Design the rear end cover of a 42 mm square stepper motor; 100,000 are needed a year. From its seat on the stator, whose corners are ground to 51.98 mm diameter, a 16 mm bearing ends at 7.5 mm, followed by a 0.2 mm shim and a wave washer 0.4 mm high as fitted. The surfaces that locate the bearing and the corners must be coaxial within 0.02 mm, and the bearing can push back with 40 N and sideways with 21 N. A terminal board with a 21.6 mm hole lies on the winding at 4.4 to 5.2 mm, both up to 35.8 mm across flats, with leads and lacing up to 6.85 mm. Five leads leave through the top wall in a rubber grommet, 10.4 mm wide in the wall and 13 mm wide behind it. Four M3 screws on a 31 mm square have heads up to 6 mm across and 2.4 high, bearing at 7 mm. During assembly a 7 mm punch must reach the shaft's end from outside. There is 14 mm of room behind the seat.

The shape is a shell with a bearing boss, and the quantity pays for a die, so it is cast in A380 and turned only on the stator side. Four lugs, 0.8 mm high, fit round the stack's corners at 52 mm. They are cut in the same chucking as the bearing pocket, to hold the 0.02 mm.

The pocket is 8.1 mm deep for bearing, shim and washer. That would leave 1.4 mm of floor, so a raised cap adds 1 mm and makes it 2.4 mm. An 8 mm hole through the cap lets the punch in.

The boss is about 20.7 mm across where it passes the board, 0.4 mm clear all round. The room inside is 7 mm deep, just above the lacing. Screw heads sink into 6.6 mm seats. The lead notch is open toward the stator, so the grommet slides in with the wound stack, and its wider inner part traps the flange. The cap ends 10.5 mm behind the seat.

The model, in CadQuery:

```python
"""Rear bell: z = 0 is the seat on the stator, +Z points away from the stator, and the top wall faces +Y."""

from math import cos, radians, tan
import cadquery as cq

SIDE, CORNER, CORNER_R = 42, 3.3, 0.6
BELL_H, EDGE_R = 9.5, 0.5
SCREW_PITCH, SCREW_HOLE = 31, 3.4
DRAFT_OUT, DRAFT_IN, DRAFT_PIN = 1.5, 3, 2
STOCK, PARTING = 0.5, -0.1  # cast on every face that is machined; the die parts in the seat's stock
ROOM_FLAT, ROOM_H, ROOM_R, CAST_R = 18.4, 7, 1.5, 0.8  # room for the coil ends
REGISTER_D = 52
LUG_H = 0.8
LUG_GAP = 32.6
BOSS_D, BOSS_GAP = 20.4, 2  # boss round a bearing
LEAD_IN = 0.3
HEAD_SEAT_D, HEAD_SEAT = 6.6, 7
CAP_D, CAP_H, CAP_HOLE = 21, 1, 8  # a punch backs up the shaft's end through this hole during assembly
NOTCH_W, KEEPER_W, KEEPER_Y, KEEPER_H = 10.4, 13, 19.4, 7.6  # lead outlet
SHEET, SHEETS, END_SHEETS = 0.5, 20, 2
STACK = SHEET * (SHEETS + 2 * END_SHEETS)
POLES = 8
YOKE = 3
POLE_STEP = 360 / POLES
HALF_L = 5.5
MAGNET_T = 2
SPACER_H = 2
BEARING_D = 16
BEARING_W = 5
SHIM_T = 0.2
WAVE_H = 0.4
ROTOR_L = 2 * HALF_L + MAGNET_T
FRONT_FLOOR = (ROTOR_L - STACK) / 2 + SPACER_H + BEARING_W  # depth of a bearing pocket from the stack
REAR_FLOOR = FRONT_FLOOR + SHIM_T + WAVE_H
SCREW_PLACES = [(x * SCREW_PITCH / 2, y * SCREW_PITCH / 2) for x in (-1, 1) for y in (-1, 1)]


def case_outline():
    return cq.Sketch().rect(SIDE, SIDE).vertices().chamfer(CORNER).reset().vertices().fillet(CORNER_R).reset()


def octagon(flat, radius):
    corner = flat / cos(radians(POLE_STEP / 2))
    return cq.Sketch().regularPolygon(corner, POLES, POLE_STEP / 2).vertices().fillet(radius).reset()


def section(*points):
    """Half a section through the axis, from (radius, z) points."""
    return cq.Workplane("XZ").polyline(points).close()


def core_pin(d, start, end, draft=DRAFT_IN):
    """Half the section of a die's pin: d across at start, thinner toward end."""
    return section((0, start), (d / 2, start), (d / 2 - abs(end - start) * tan(radians(draft)), end), (0, end))


def bell_room():
    return (
        cq.Workplane("XY", origin=(0, 0, -STOCK))
        .placeSketch(octagon(ROOM_FLAT, ROOM_R))
        .extrude(STOCK + ROOM_H, taper=DRAFT_IN)
        .cut(core_pin(BOSS_D + 0.5, ROOM_H, BOSS_GAP).revolve())
        .edges(">Z")
        .fillet(CAST_R)
    )


def bell_block():
    """The outside of a bell, drafted both ways from the parting."""
    parting = cq.Workplane("XY", origin=(0, 0, PARTING)).placeSketch(case_outline())
    upper = parting.extrude(BELL_H - PARTING, taper=DRAFT_OUT, combine=False)
    lower = parting.extrude(-LUG_H - STOCK - PARTING, taper=DRAFT_OUT, combine=False)
    return upper.union(lower)


def bell_blank(floor):
    """The casting before cap, head seats and lead notch: shell, lugs, bearing boss and screw holes."""
    between_lugs = (
        cq.Workplane("XY", origin=(0, 0, -STOCK))
        .placeSketch(
            cq.Sketch()
            .circle(REGISTER_D / 2 - STOCK)
            .rect(2 * SIDE, LUG_GAP)
            .rect(LUG_GAP, 2 * SIDE)
            .clean()
        )
        .extrude(-LUG_H)
    )
    pocket = (
        core_pin(BEARING_D - STOCK, 0, floor - STOCK, DRAFT_PIN)
        .revolve()
        .faces(">Z")
        .edges()
        .fillet(CAST_R)
    )
    screw_holes = (
        cq.Workplane("XY", origin=(0, 0, HEAD_SEAT))
        .pushPoints(SCREW_PLACES)
        .circle(SCREW_HOLE / 2)
        .extrude(-BELL_H, taper=-DRAFT_PIN)
    )
    return (
        bell_block()
        .edges(">Z")
        .fillet(EDGE_R)
        .cut(between_lugs)
        .cut(bell_room())
        .cut(pocket)
        .cut(screw_holes)
    )


def turned_seats(floor):
    """Lug tops, register, seat and bearing pocket (H7), cut in one chucking."""
    register, pocket, above = REGISTER_D / 2, BEARING_D / 2, -LUG_H - 2 * STOCK
    return section((0, above), (SIDE, above), (SIDE, -LUG_H), (register + LEAD_IN, -LUG_H), (register, LEAD_IN - LUG_H), (register, 0),
                   (pocket + LEAD_IN, 0), (pocket + LEAD_IN, BOSS_GAP), (pocket, BOSS_GAP + LEAD_IN), (pocket, floor), (0, floor))


def lead_notch():
    """Way out for the leads: a notch through the wall, wider inside for the grommet's flange."""
    keeper = (
        cq.Workplane("XY", origin=(0, KEEPER_Y - YOKE / 2, -STOCK))
        .rect(KEEPER_W, YOKE)
        .extrude(STOCK + KEEPER_H, taper=DRAFT_PIN)
    )
    outlet = (
        cq.Workplane("XY", origin=(0, ROOM_FLAT + YOKE, -STOCK))
        .rect(NOTCH_W, 2 * YOKE)
        .extrude(STOCK + BELL_H, taper=DRAFT_PIN)
    )
    return keeper.union(outlet)


def rear_casting():
    head_seats = (
        cq.Workplane("XY", origin=(0, 0, HEAD_SEAT))
        .pushPoints(SCREW_PLACES)
        .circle(HEAD_SEAT_D / 2)
        .extrude(BELL_H - HEAD_SEAT, taper=-DRAFT_IN)
    )
    return (
        bell_blank(REAR_FLOOR)
        .union(core_pin(CAP_D, BELL_H, BELL_H + CAP_H, 45).revolve())
        .cut(core_pin(CAP_HOLE, BELL_H + CAP_H, BOSS_GAP).revolve())
        .cut(head_seats)
        .cut(lead_notch())
    )


result = rear_casting().cut(turned_seats(REAR_FLOOR).revolve())
```
